Limit a valve stem's swing to 90° with this part. It turns with the stem and strikes two fixed steel blocks.

Take the stem axis as centre, heights from the ball's centre. The stem has a 17 mm square, rounded to 21.6 mm over its corners, above a shoulder at 70; a nut clamps the part down there. The blocks lie front and rear, each 15 mm wide, starting 16 mm from the axis and rising to 74.5. The part turns in a 40 mm round recess and may not stand above 75, because an actuator can be mounted there.

The lever, fixed on the same square, must stand over the left port at one end of travel and over the front port at the other. Both blocks should share the load.

A rough hand puts 44 N m on the stops, and the valve turns 25,000 times in its life. Damp and cleaning agents reach it. 2,000 a year.

The part is one flat outline, so it is laser cut from 5 mm plate, which fills the height from 70 to 75. That leaves nothing for the plate's thickness tolerance or for the stem, which can rise 0.1 mm under pressure: at its full 5 mm the part can stand 0.1 mm or more above 75 and foul an actuator. So it is ground to 4.8 mm after hardening. With the stem up it then reaches 70.1 + 4.8 = 74.9, which leaves 0.1 mm for tolerances; the blocks end at 74.5, so they lose no contact by it. Repeated blows on narrow flanks call for a hard stainless steel: 420, hardened to 35 HRC. The square is broached before hardening, at 17.1 mm.

A 30 mm hub passes 1 mm inside the blocks. Two opposite wings reach out to 38.5 mm diameter, 0.75 mm inside the recess. Their flanks stand 7.5 mm off the centre lines, half a block's width, so the plate turns exactly a quarter between contacts and both wings strike together.

Contact is about 2.8 mm long and 4.5 mm high, 15.5 mm from the axis. Each wing takes 44,000 / (2 x 15.5) = 1.4 kN, or 111 MPa. Wing corners are rounded by 0.5 mm.

CAD program (build123d, mm):

```python
"""Stop plate, drawn with the lever over the left port. Its underside, here z = 0, lies at height 70; left is -x and front is -y."""

from build123d import *

PLAY = 0.1
STEM_AF = 17
SQUARE_CORNER = 1.5
LUG_W = 15
STOP_T = 4.8  # ground from 5 mm plate, to stay below an actuator
STOP_D = 38.5
STOP_HUB_D = 30
STOP_CORNER = 0.5


def drive_hole(stock=0):
    """The square hole that keys a plate to the stem, less any stock for the broach."""
    with BuildSketch() as hole:
        RectangleRounded(STEM_AF + PLAY - stock, STEM_AF + PLAY - stock, SQUARE_CORNER)
    return hole.sketch


def stop_outline(stock=0):
    """Two square-cornered wings, which swing a quarter turn between the flanks of the two fixed blocks."""
    with BuildSketch() as outline:
        with PolarLocations(0, 2), Locations((-LUG_W / 2, LUG_W / 2)):
            Rectangle(STOP_D, STOP_D, align=(Align.MAX, Align.MIN))
        Circle(STOP_D / 2, mode=Mode.INTERSECT)
        Circle(STOP_HUB_D / 2)
        fillet(outline.edges().filter_by(GeomType.LINE).vertices(), STOP_CORNER)
        add(drive_hole(stock), mode=Mode.SUBTRACT)
    return outline.sketch


with BuildPart() as plate:
    extrude(stop_outline(), STOP_T, dir=(0, 0, 1))

result = plate.part
```
